Under the clear smoked lens of a table pump unit, one layer decides what the user sees: lit figures and keys, and otherwise black. Datum: panel centre, y away from the user.

- It lies in a recess of 121.3 x 101.3 mm with R20 corners, bonded between the lens and an opal diffuser.
- Four seven-segment digits at x = ±7 and ±18.5, y = 17. Segment centre lines form a box 7.4 x 14 mm with a middle bar.
- Two colon dots at x = 0, y = 13.5 and 20.5.
- Nine level lights at 4.1° steps on an 80 mm radius about (0, 72), centred on the lowest point.
- Lamps at (-13, 2), (0, 2), (13, 2), (33, 14), (33, 22), (13, 30), (17.5, 30), (22, 30).
- Five touch keys at y = -28, pitch 18.3 mm, sensed through the layer by 8 mm springs. The middle one is power and should stand out.
- 20,000 a year.

The layer must block light, let touch through and lie flat under a bonded lens. Black PC film of 0.125 mm does that, since it doesn't conduct and is too thin to shade a window at an angle. It is cut to 121 x 101 mm, which leaves 0.15 mm a side in the recess.

All windows are punched by one die, so figures and keys always line up with each other. Segments are 1.7 mm wide and stop short of their neighbours. That leaves 0.8 mm strips of film at the corners, so the digits hold together and read as separate bars. The level windows are 4.6 x 2 mm and the lamps 3.4 x 2.6 mm.

Each key shows as a lit ring 1.2 mm wide, 12 mm across, with 13.5 mm for power. A closed ring would let its middle fall out, so two 0.6 mm bridges carry it.

CAD program (CadQuery, mm):

```python
"""Window film. Black film behind the lens: light passes only at the display's segments and round the keys."""

import cadquery as cq

UNIT_L = 135
UNIT_W = 115
UNIT_R = 27
PANEL_INSET = 7
FOIL_T = 0.125
KEY_SIZES, KEY_PITCH, KEY_Y, STROKE = (12, 12, 13.5, 12, 12), 18.3, -28, 1.2
KEYS = [((k - 2) * KEY_PITCH, KEY_Y) for k in range(5)]
DIGIT_X, DIGIT_Y, DIGIT_W, DIGIT_H, SEGMENT_W = (-18.5, -7, 7, 18.5), 17, 7.4, 14, 1.7
BAR_STEPS, BAR_R, BAR_Y, BAR_ANGLE = 9, 80, -8, 4.1
LAMPS = [(-13, 2), (0, 2), (13, 2), (33, 14), (33, 22), (13, 30), (17.5, 30), (22, 30)]  # modes, run, pause, charge


def panel_outline():
    return (
        cq.Workplane("XY")
        .rect(UNIT_L - 2 * PANEL_INSET, UNIT_W - 2 * PANEL_INSET)
        .extrude(FOIL_T)
        .edges("|Z")
        .fillet(UNIT_R - PANEL_INSET)
    )


def lights():
    """The lit windows of the display, as cutters: digits (a to g), colon, level bar, lamps."""
    across, upright = DIGIT_W - SEGMENT_W - 1.6, DIGIT_H / 2 - 1.6
    x, y = DIGIT_W / 2, DIGIT_H / 2
    level = [(middle, DIGIT_Y + v) for middle in DIGIT_X for v in (-y, 0, y)]
    standing = [(middle + u, DIGIT_Y + v) for middle in DIGIT_X for u in (-x, x) for v in (-y / 2, y / 2)]
    colon = [(0, DIGIT_Y + v) for v in (-y / 2, y / 2)]
    first_step = -90 - (BAR_STEPS // 2) * BAR_ANGLE
    return [
        cq.Workplane("XY").pushPoints(level).rect(across, SEGMENT_W).extrude(FOIL_T),
        cq.Workplane("XY").pushPoints(standing).rect(SEGMENT_W, upright).extrude(FOIL_T),
        cq.Workplane("XY").pushPoints(colon).rect(SEGMENT_W, 3).extrude(FOIL_T),
        cq.Workplane("XY", origin=(0, BAR_Y + BAR_R, 0))
        .polarArray(BAR_R, first_step, (BAR_STEPS - 1) * BAR_ANGLE, BAR_STEPS)
        .rect(2, 4.6)
        .extrude(FOIL_T),
        cq.Workplane("XY").pushPoints(LAMPS).rect(3.4, 2.6).extrude(FOIL_T),
    ]


panel = panel_outline()
for windows in lights():
    panel = panel.cut(windows)

for (x, y), size in zip(KEYS, KEY_SIZES):
    key = cq.Workplane("XY", origin=(x, y, 0))
    ring = key.circle(size / 2).circle(size / 2 - STROKE).extrude(FOIL_T)
    bridges = key.rect(size + 1, STROKE / 2).extrude(FOIL_T)  # bridges that carry the key's middle
    panel = panel.cut(ring.cut(bridges))

result = panel
```
